- The user turns this ring by its rim to set how stiffly a microscope's coarse focus moves. It sits between the stand and the right coarse knob.
- Datum: the shoulder, 16 mm across, of a fixed brass sleeve. The sleeve has an M15 x 1 thread from 2 to 11 mm.
- The ring pushes a steel washer, 26 mm across and 1 mm thick, which cannot turn. That squeezes a wave washer against the knob's hub.
- With the steel washer's inner face at 9.25, 9.5 and 9.75 mm the spring gives 6, 40 and 75 N. The setting must not leave this range. At the high end the steel washer meets the hub.
- The knob, 64 mm across, and its hub's flange begin at 11.5 mm. The stand's side lies 0.8 mm behind the shoulder.
- Allow 10 N at the rim against either stop.
- 5 to 40 °C, wiped with 70% ethanol; 2,000 a year.

Half a turn of the M15 x 1 thread covers the whole range from 6 to 75 N. The hub already stops the high end. For the low end, the ring's own hub is 9.25 mm long, so it meets the sleeve's shoulder when the spring is down to 6 N.

ABS is moulded with the thread in it. About 7.5 mm of thread is engaged, and 75 N shears it with 75 / (π x 14 x 7.5 x 0.5) = 0.5 MPa. A push against a stop loads it more. 10 N at the rim is 10 x 35.7 = 357 N mm, and with a low friction of 0.15 that jams the hub against the shoulder with about 357 / (7.2 x 0.2 + 7.7 x 0.15) = 140 N. There 7.25 mm is engaged, so the shear is 140 / (π x 14 x 7.25 x 0.5) = 0.9 MPa, where ABS bears about 20 MPa.

The rim is 71.4 mm across, so it stands 3.7 mm outside the knob, where a finger can reach it. It has 72 flutes, 0.4 mm deep, for grip.

A recess of 26.6 x 1 mm holds the steel washer flush with the face, which stays 0.75 mm clear of the knob at the tightest setting.

Behind the face the ring is hollow, with a web of 1.9 to 2.9 mm and a skirt of 2 to 2.5 mm. A solid ring 10 mm thick would sink as it cools.

The part in build123d (millimetres):

```python
"""Tension ring, drawn at its middle setting of 40 N. The sleeve's shoulder is at z = 43, and the knob lies toward +z."""

from build123d import *

TENSION_TRAVEL = (-0.25, 0.25)  # between two stops: 6 to 75 N on the wave washer
CUT = Mode.SUBTRACT


def outline(points):
    """A sketch from corners (u, v) or (u, v, radius); a list among them is a spline on from the corner before."""
    with BuildSketch() as sketch:
        with BuildLine():
            last = points[0]
            for p in [*points[1:], points[0]]:
                run = p if isinstance(p, list) else [p]
                if run[-1][:2] != last[:2]:
                    (Spline if run is p else Line)(*[q[:2] for q in (last, *run)])
                last = run[-1]
        make_face()
        for u, v, *r in [p[-1] if isinstance(p, list) else p for p in points]:
            if any(r):
                fillet(sketch.vertices().sort_by_distance((u, v, 0))[0], r[0])
    return sketch.face()


def spin(profile, at=Pos(), mode=Mode.ADD):
    add(at * Solid.revolve(Plane.XZ * outline(profile), 360, Axis.Z), mode=mode)


def drill(holes):
    tools = []
    for h in holes:
        plane = Plane(h.at, z_dir=h.way)
        tools.append(Solid.make_cone(h.d / 2, 0, h.d / 2, plane) if h.kind == "sink" else Solid.make_cylinder(h.d / 2, h.depth, plane))
        if h.kind == "tap":
            tools[-1] += Solid.make_cylinder(round(h.d - h.pitch, 2) / 2, h.depth + 2.5 * h.pitch, plane)
    for tool in tools:
        add(tool, mode=CUT)


KEYED_Z = 52.5
RING_Z = 43 - TENSION_TRAVEL[0]
profile = [(7.5, RING_Z), (10.3, RING_Z), (10.5, 50.6, 1), (33, 51, 1), (33.2, RING_Z), (35.7, RING_Z), (35.3, 53.5, 0.8), (13.3, 53.5), (13.3, KEYED_Z), (7.5, KEYED_Z)]
count = 72
width = 1.6
depth = 0.4
foot = (35.7, 44.4)
tip = (35.3, 53.5)
holes = ()

r = (width**2 / 4 + depth**2) / (2 * depth)
a, b = Vector(foot[0] + r - depth, 0, foot[1]), Vector(tip[0] + r - depth, 0, tip[1])
with BuildPart() as knob:
    spin(profile)
    with PolarLocations(0, count, 180 / count):
        add(Solid.make_cylinder(r, (b - a).length + 1, Plane(a, z_dir=b - a)), mode=CUT)
    drill(holes)

result = knob.part
```
